- Holds the lower hem of the knit gaiter that covers an exoskeleton's knee.
- Sits round a shank cover that slides 170 mm as the leg length is set, and slips out of the ring at the longer settings. The cover's largest section is 52 mm fore and aft by 32 mm, with 10 mm corners.
- Fixed to the shank inside the cover, at one M5 thread in the shank's flat inner face. That face lies 3.5 mm below the cover's outside on the same side.
- The cover has a slot 26 mm wide over this thread, open along the slide. The cover's middle lies 2.5 mm forward of the thread.
- The hem pulls with about 10 N when the knee is fully bent.
- It lies against trousers, so nothing may stand out.
- One on each leg, 200 a year.

A mould for this ring would need a slide for its cross hole, and 200 a year would hardly pay for it. Sintered PA12 makes it in one piece without tooling.

The ring leaves 0.5 mm round the cover, so that it slides freely. Its wall is 1.5 mm, enough for a 10 N hem, which brings it to 56 × 36 mm outside. The hem sits on it by hook-and-loop and comes off for washing.

The foot is 24 mm wide, with 1 mm to spare on each side of the slot. From the ring's outer face to the shank it is 5.5 mm thick. The M5 screw is countersunk into it and lies flush under the cloth. Its head needs 11.2 mm, so the ring is 14 mm wide.

Both edges are alike, so the same piece turned over fits the other leg, where the 2.5 mm offset is mirrored.

The model, in OpenSCAD:

```openscad
/*
Gaiter collar. Screwed to the upper shank through the slot of the shank cover, which slides in it; it takes the gaiter's lower hem.

Z runs along the slide and -X forward. The thread's axis lies on x = 0, z = 0, and the shank's inner face on y = -28.
*/

$fn = 96;

ANKLE_Z = -17.5;
CLEARANCE = 5.5;  // M5
SHANK_BACK = -28;
SHANK_COVER = [-2.5, 2, 52, 32, 10];  // centre, size, corner
COLLAR_W = 14;
COLLAR_PLAY = 0.5;
HEM_T = 1.5;
SHIN_BLOCK = [52, 24, 5];
eps = 0.01;

y = SHANK_COVER[0];
z = SHANK_COVER[1];
width = SHANK_COVER[2];
depth = SHANK_COVER[3];
corner = SHANK_COVER[4];

COLLAR_BACK = ANKLE_Z + z - depth / 2 - COLLAR_PLAY - HEM_T;

module section(grow) {
    translate([y, ANKLE_Z + z])
        offset(r = corner + grow)
            square([width - 2 * corner, depth - 2 * corner], center = true);
}

// A hole along +z with a 90 degree countersink at its mouth.
module countersunk(d, clearance, depth) {
    mouth = (2.24 * d - clearance) / 2;  // ISO 10642
    translate([0, 0, -eps]) {
        cylinder(h = depth + 2 * eps, d = clearance);
        cylinder(h = mouth + eps, r1 = clearance / 2 + mouth + eps, r2 = clearance / 2);
    }
}

difference() {
    linear_extrude(COLLAR_W, center = true) {
        difference() {
            section(COLLAR_PLAY + HEM_T);
            section(COLLAR_PLAY);
        }
        translate([-SHIN_BLOCK[1] / 2, COLLAR_BACK])
            square([SHIN_BLOCK[1], SHANK_BACK - COLLAR_BACK]);
    }
    translate([0, COLLAR_BACK, 0])
        rotate([-90, 0, 0])
            countersunk(5, CLEARANCE, SHANK_BACK - COLLAR_BACK);
}
```
